Please design the meeting-side plank of a door's right leaf, which carries the catch for the lock. Measure x rightward from the meeting line and y up from the door's bottom bearing. The leaf runs from y 15 to 1,635. The other leaf ends at x −4, and we want 8 mm between them. The top corner at the meeting line is to be notched, 45 wide and 55 high. The outer plank starts at x 136 and needs a 2 mm seam. Four 10 mm dowels, glued into it, reach 24 into this plank at y 350, 680, 1,050 and 1,500, and must slide here.

The catch staple has 12 mm legs at x 74 and 106, y 937. They seat 20 deep and go on as 6 mm prongs, clinched behind. It is pulled sideways with 1,250 N, 20 mm off the face. Two cleats are held by 5 mm nails at x 30, y 140 and 1,380, and a 4 mm nail goes in at (108, 45). Ledges behind, centred at y 213, 575, 937 and 1,299, use 4.5 mm screws at x 115 (30 above centre) and x 55 (30 below). Outdoors; 120 a year.

The staple settles the thickness. Its legs seat 20 deep, and the shoulders need solid wood behind them, so I take 32 mm teak, which leaves 12. Shared by two legs, the pull bears on the wood at 1,250 / (2 × 12 × 20) = 2.6 MPa on average, more near the face because the load tips the staple.

The plank is 130 wide, from x 4 to 134. Each staple hole is 12 mm for the first 20 mm and 6 mm from there on, countersunk at the back so that the prong can turn over without a sharp corner. The dowel holes are 26 deep for 24 mm of dowel, and stay dry so that the seam can close. They are 10.5 mm wide, because 10 mm, the dowel's own size, leaves no play to slide and binds once the dowels swell outdoors. A hardwood dowel of this size can grow by some 0.4 mm in a wet season.

Nail holes are under the shank size, for grip. Screw pilots go in 28 from the back and leave the face whole. The top meeting corner has a notch 45 by 55 with a 7 mm cutter radius. The plank is routed on both faces, drilled in a jig and painted.

The model, in FreeCAD:

```python
"""Right inner plank."""

import FreeCAD as App
import Part
from FreeCAD import Vector

THICK = 32
FACE = THICK / 2
GAP = 8
FOOT, TOP = 15, 1635
SEAM = 135
SEAM_GAP = 2  # room for the planks to swell
NOTCH_W, NOTCH_H = 45, 55
EDGE_BREAK = 1
CORNER_R = 7  # inside corners keep the router's radius
DOWEL_D = 10
DOWEL_PLAY = 0.5  # the dowels slide in this plank, and swell outdoors
DOWEL_DEPTH = 26
SEAM_DOWELS = (350, 680, 1050, 1500)
CLEAT_NOSE, UPPER_CLEAT, LOWER_CLEAT = -60, 1380, 140
CLEAT_NAIL_X = CLEAT_NOSE + 90
LEDGE_X, LEDGE_PITCH = 200, 362
LEDGE_SCREWS = [(85, 30), (145, -30)]  # each plank is held over 60 of its width and swells to both sides
FOOT_NAILS = [(108, 45)]
LEDGE_NAIL_PILOT = 2.8
CLEAT_NAIL_PILOT = 3.5
SCREW_PILOT = 3.2
PILOT_DEPTH = 28
CATCH_X, STAPLE_Y = 90, 937
STAPLE_D = 12
STAPLE_R = 16
SHOULDER, PRONG_D = 20, 6  # at this depth each leg seats in the plank and goes on as a thin prong
CLINCH_R = 6

LEDGES = [STAPLE_Y + row * LEDGE_PITCH for row in (-2, -1, 0, 1)]
SCREW_SPOTS = [(LEDGE_X - u, y + v) for y in LEDGES for u, v in LEDGE_SCREWS]
CLEAT_SPOTS = [(CLEAT_NAIL_X, y) for y in (UPPER_CLEAT, LOWER_CLEAT)]
STAPLE_LEGS = [(CATCH_X + d, STAPLE_Y) for d in (-STAPLE_R, STAPLE_R)]

x0, x1 = GAP / 2, SEAM - SEAM_GAP / 2


def pins(spots, diameter, z, length):
    return [Part.makeCylinder(diameter / 2, length, Vector(x, y, z)) for x, y in spots]


outline = [
    (x0, FOOT),
    (x1, FOOT),
    (x1, TOP),
    (x0 + NOTCH_W, TOP),
    (x0 + NOTCH_W, TOP - NOTCH_H),
    (x0, TOP - NOTCH_H),
]
wire = Part.makePolygon([Vector(x, y, -FACE) for x, y in outline + outline[:1]])
plank = Part.Face(wire).extrude(Vector(0, 0, THICK))

corner = Vector(x0 + NOTCH_W, TOP - NOTCH_H, 0)
plank = plank.makeFillet(
    CORNER_R, [e for e in plank.Edges if (e.CenterOfMass - corner).Length < 0.01]
)
plank = plank.makeChamfer(
    EDGE_BREAK,
    [e for e in plank.Edges if abs(e.Vertexes[0].Z - e.Vertexes[-1].Z) < 0.01],
)

# The holes in the plank's faces
plank = plank.cut(pins(FOOT_NAILS, LEDGE_NAIL_PILOT, -FACE, THICK))
plank = plank.cut(pins(CLEAT_SPOTS, CLEAT_NAIL_PILOT, -FACE, THICK))
plank = plank.cut(pins(STAPLE_LEGS, STAPLE_D, FACE - SHOULDER, SHOULDER))
plank = plank.cut(pins(SCREW_SPOTS, SCREW_PILOT, -FACE, PILOT_DEPTH))
plank = plank.cut(pins(STAPLE_LEGS, PRONG_D, -FACE, THICK))
plank = plank.cut(
    [Part.makeCone(CLINCH_R, 0, CLINCH_R, Vector(x, y, -FACE)) for x, y in STAPLE_LEGS]
)

# The dowel holes in the seam edge
plank = plank.cut([
    Part.makeCylinder((DOWEL_D + DOWEL_PLAY) / 2, DOWEL_DEPTH, Vector(x1, y, 0), Vector(-1, 0, 0))
    for y in SEAM_DOWELS
])

result = plank
Part.show(result)
```
